A ring clamps the lower bead of a rubber air spring bellows to a steel plate and keeps it tight at up to 4 bar. On the bellows' axis, the neck is 216 mm across and the bead 240 mm across and 7.5 mm thick; the bead lies in a groove in the plate, 251 mm across and 3 mm deep, must be squeezed to 6 mm, and eight M6 screws come up through the 10 mm plate on a 263 mm circle and stand 10 mm out of it. The bellows bulges to 300 mm from 18 mm above the plate upwards and rolls on the ring as the spring moves 12 mm up and down; 150 rings a year are needed, for a clean room.

How hard the bead is squeezed shouldn't depend on how hard someone tightens the screws. The ring therefore has a recess 251 mm across and 3 mm deep, and outside it a land 12 mm wide that seats on the plate, metal on metal. Groove and recess together leave the bead exactly 6 mm, a squeeze of 20%.

The bore is 216 mm, to fit the neck, and the outside 275 mm. On the 263 mm circle that leaves 3 mm of metal on each side of the M6 threads.

The height of 18 mm fills the space under the bulge, so the rubber has a face to roll on. Both edges of that face have a 4 mm radius, and the threads are blind, 12 mm deep, so that no hole or sharp edge can wear the rubber there. The air also pulls the rubber against the bore's lower edge, where the neck turns out into the bead. A square corner would cut into it there, so that edge has a 1 mm radius, which still leaves 11 of the bead's 12 mm of width under the flat of the recess.

I turn it from a slice of thick aluminium tube, which wastes less than plate would, and tap it in a jig. It is left bare, since paint would rub off under the moving rubber.

The model, in CadQuery:

```python
"""Lower bead ring."""

import cadquery as cq

RING_D = 275
RING_H = 18
NECK_D = 216
BEAD_H = 6
BEAD_GROOVE = 3
RING_CIRCLE = 263
RING_SCREWS = 8
RING_THREAD = 12
RING_R = 4
NECK_R = 1
BEAD_SEAT_D = 251

ring = (
    cq.Workplane("XY")
    .circle(RING_D / 2)
    .circle(NECK_D / 2)
    .extrude(RING_H)
    .faces(">Z")
    .edges()
    .fillet(RING_R)
)

bead_seat = cq.Workplane("XY").circle(BEAD_SEAT_D / 2).extrude(BEAD_H - BEAD_GROOVE)

ring_holes = (
    cq.Workplane("XY")
    .polarArray(RING_CIRCLE / 2, 180 / RING_SCREWS, 360, RING_SCREWS)
    .circle(6 / 2)
    .extrude(RING_THREAD)  # blind: the rubber rolls on the other face
)

result = (
    ring.cut(bead_seat)
    .faces("|Z")
    .edges(cq.selectors.RadiusNthSelector(0))  # the bore's lower edge, where the neck turns out into the bead
    .fillet(NECK_R)
    .cut(ring_holes)
)
```
